The middle body of a sealed servo motor holds the stator between two end shields. Datum: rear face on the axis; x right seen from the shaft end, y up, z forward.

- Stator: 120.2 diameter, 110 long, enters from behind, stops at z 142. Holds 37.8 N m at 120 °C. A 3 mm pin from above at z 36.5 clocks it.
- Shield spigots, 6 long: 121 rear, 118 front; front joint z 176. M6 screws at (35, 58.5) and quarter turns; front ones need 12 mm free stretch.
- Dowels 3 x 8, half sunk: rear (38, 51.3), front (18, 61.3).
- Connector block on top, y 65: six leads pass at z 19.5; solder cups end at y 65.2. M3 at x 12.4, z 27 and x -12.4, z 12; M4 earth screw at x 11.5, z 14.
- Stay inside the 130 square flange, clear of M8 heads at (±51.3, ±51.3).
- Sheds about 100 W, without a fan.
- 12,000 yearly.

The section can stay the same from end to end, so I extrude it in 6063-T6: no draft, and fins for free. The body is 129.5 mm round, which leaves 7.75 mm to the centre of each M8 head. Fins 2 mm thick fill the square beside it, and 12 mm lugs carry the M6 threads. Top and bottom are flat.

The stator's seat is bored to 120, so the stack is a 0.2 mm shrink fit. At 120 °C about 0.06 mm of that remains, far more grip than 37.8 N m needs. The bore narrows to 118 at z 142, which gives the stack its stop and the front spigot its register.

The front screw holes are opened to 6.6 mm for 12 mm. On top, a 25 x 15 mm window passes the leads between the rear register and the stack. Round it a well 2 mm deep keeps the solder cups off the metal, with a bay for the earth screw.

The part in build123d (millimetres):

```python
"""Housing."""

import math
from build123d import *

FRAME = 130
HALF = FRAME / 2
FLANGE_T = 10
LEAD_IN = 0.5
CLEAR = {3: 3.4, 4: 4.5, 6: 6.6}
PITCH = {3: 0.5, 4: 0.7, 5: 0.8, 6: 1, 8: 1.25}
HOUSING_L, BODY_D = 176, 129.5
FIN_T, FIN_FIRST, FIN_PITCH, FINS = 2, 21, 6.4, 4
FIN_ROOT_R = 1.2
FIN_TIP_R = 0.7
FIN_PLACES = [-FIN_FIRST - k * FIN_PITCH for k in range(FINS)]
LUG_W = 12
TIE_AT = (35, 58.5)  # the M6 screws in the lugs
TIE_THREAD, TIE_STRETCH, FRONT_TIE_THREAD = 18, 12, 27  # the front screws run free for a length, so that they keep their preload
FRONT_REGISTER = 118
REAR_REGISTER = 121
REGISTER_L = 7
DOWEL_D, DOWEL_L, FRONT_DOWEL, REAR_DOWEL = 3, 8, (18, 61.3), (38, 51.3)  # the rear one stands in the foot of a lug
STATOR_PIN_AHEAD = 17
SEAM = -FLANGE_T - HOUSING_L
POWER_Z = -166.5
BLOCK_SCREW_AT = (12.4, -7.5)
WINDOW_W, WINDOW_L, WELL_W, WELL_L, WELL_DEPTH = 15, 25, 18.6, 25.6, 2  # the leads' window, and the well round it that clears the solder cups
EARTH_AT, EARTH_SEAT_D = (11.5, 5.5), 9  # across and rearward, on the floor of the well
STACK_FRONT = -44
STATOR_D = 120
HANGING = (Align.CENTER, Align.CENTER, Align.MAX)


def quarters(x, y):
    return [(x, y), (-y, x), (-x, -y), (y, -x)]


def facing_up(y, z=0):
    """A level plane above the axis; its own y runs rearward."""
    return Plane(origin=(0, y, z), x_dir=(1, 0, 0), z_dir=(0, 1, 0))


def half_section(*points):
    """A closed (radius, z) outline to revolve; a third number rounds that corner."""
    with BuildSketch(Plane.XZ) as section:
        with BuildLine():
            Polyline(*[point[:2] for point in points], close=True)
        make_face()
        for r, z, radius in (point for point in points if len(point) == 3):
            fillet(section.vertices().sort_by_distance((r, z, 0))[0], radius)
    return section.sketch


def slab(width, top, depth, radius=0, x=0):
    """A rectangle whose upper side lies at y = top."""
    with BuildSketch() as outline:
        with Locations((x, top - depth / 2)):
            RectangleRounded(width, depth, radius) if radius else Rectangle(width, depth)
    return outline.sketch


TIES = quarters(*TIE_AT)
BLOCK_SCREWS = [BLOCK_SCREW_AT, (-BLOCK_SCREW_AT[0], -BLOCK_SCREW_AT[1])]


def ribbed_outline():
    """The extrusion: each side has four fins toward one corner, and a fin and a lug toward the other; top and bottom are flat."""
    with BuildSketch() as outline:
        Circle(BODY_D / 2)
        with PolarLocations(0, 4):
            for x in (*FIN_PLACES, FIN_FIRST):
                add(slab(FIN_T, HALF, 25, x=x))
            add(slab(LUG_W, HALF, 25, x=TIE_AT[0]))
        Rectangle(2 * FIN_FIRST, FRAME)
        fillet([v for v in outline.vertices() if abs(math.hypot(v.X, v.Y) - BODY_D / 2) < 0.01], FIN_ROOT_R)
        fillet([v for v in outline.vertices() if abs(max(abs(v.X), abs(v.Y)) - HALF) < 0.01], FIN_TIP_R)
    return outline.sketch


def housing_bore():
    """(radius, z) from the housing's rear end: rear register, stator seat with its shoulder, front register."""
    rear, seat, front = REAR_REGISTER / 2, STATOR_D / 2, FRONT_REGISTER / 2
    shoulder = STACK_FRONT - SEAM
    return [(rear + LEAD_IN, 0), (rear, 1.4), (rear, REGISTER_L), (seat, REGISTER_L + 1.4), (seat, shoulder), (front, shoulder),
            (front, HOUSING_L - 1.4), (front + LEAD_IN, HOUSING_L)]


def well_outline(grow=0):
    """The room under the power receptacle's solder cups, with a bay for the earth screw; y runs rearward."""
    with BuildSketch() as well:
        SlotOverall(WELL_L + 2 * grow, WELL_W + 2 * grow, rotation=90)
        with Locations((EARTH_AT[0] / 2, EARTH_AT[1])):
            SlotCenterToCenter(EARTH_AT[0], EARTH_SEAT_D + 2 * grow)
    return well.sketch


with BuildPart() as housing:
    extrude(ribbed_outline(), amount=HOUSING_L)
    revolve(half_section((0, 0), *housing_bore(), (0, HOUSING_L)), Axis.Z, mode=Mode.SUBTRACT)
    with Locations(*TIES):
        Hole((6 - PITCH[6]) / 2)
    for end, flip, depth, dowel in ((Plane.XY.offset(HOUSING_L), 1, FRONT_TIE_THREAD, FRONT_DOWEL), (Plane.YX, -1, TIE_THREAD, REAR_DOWEL)):
        with Locations(end):
            with Locations(*[point[::flip] for point in TIES]):
                Cylinder(3, depth, align=HANGING, mode=Mode.SUBTRACT)
            with Locations(dowel[::flip]):
                Cylinder(DOWEL_D / 2, DOWEL_L / 2 + 1, align=HANGING, mode=Mode.SUBTRACT)
    with Locations(*[(x, y, HOUSING_L) for x, y in TIES]):
        Cylinder(CLEAR[6] / 2, TIE_STRETCH, align=HANGING, mode=Mode.SUBTRACT)
    # well, lead window and holes under the connector block
    top = facing_up(HALF, POWER_Z - SEAM)
    extrude(top * well_outline(), amount=-WELL_DEPTH, mode=Mode.SUBTRACT)
    with BuildSketch(top):
        SlotOverall(WINDOW_L, WINDOW_W, rotation=90)
        with Locations(*BLOCK_SCREWS):
            Circle(3 / 2)
        with Locations(EARTH_AT):
            Circle(4 / 2)
        with Locations((0, -STATOR_PIN_AHEAD)):
            Circle(DOWEL_D / 2)
    extrude(amount=-10, mode=Mode.SUBTRACT)

result = housing.part
```
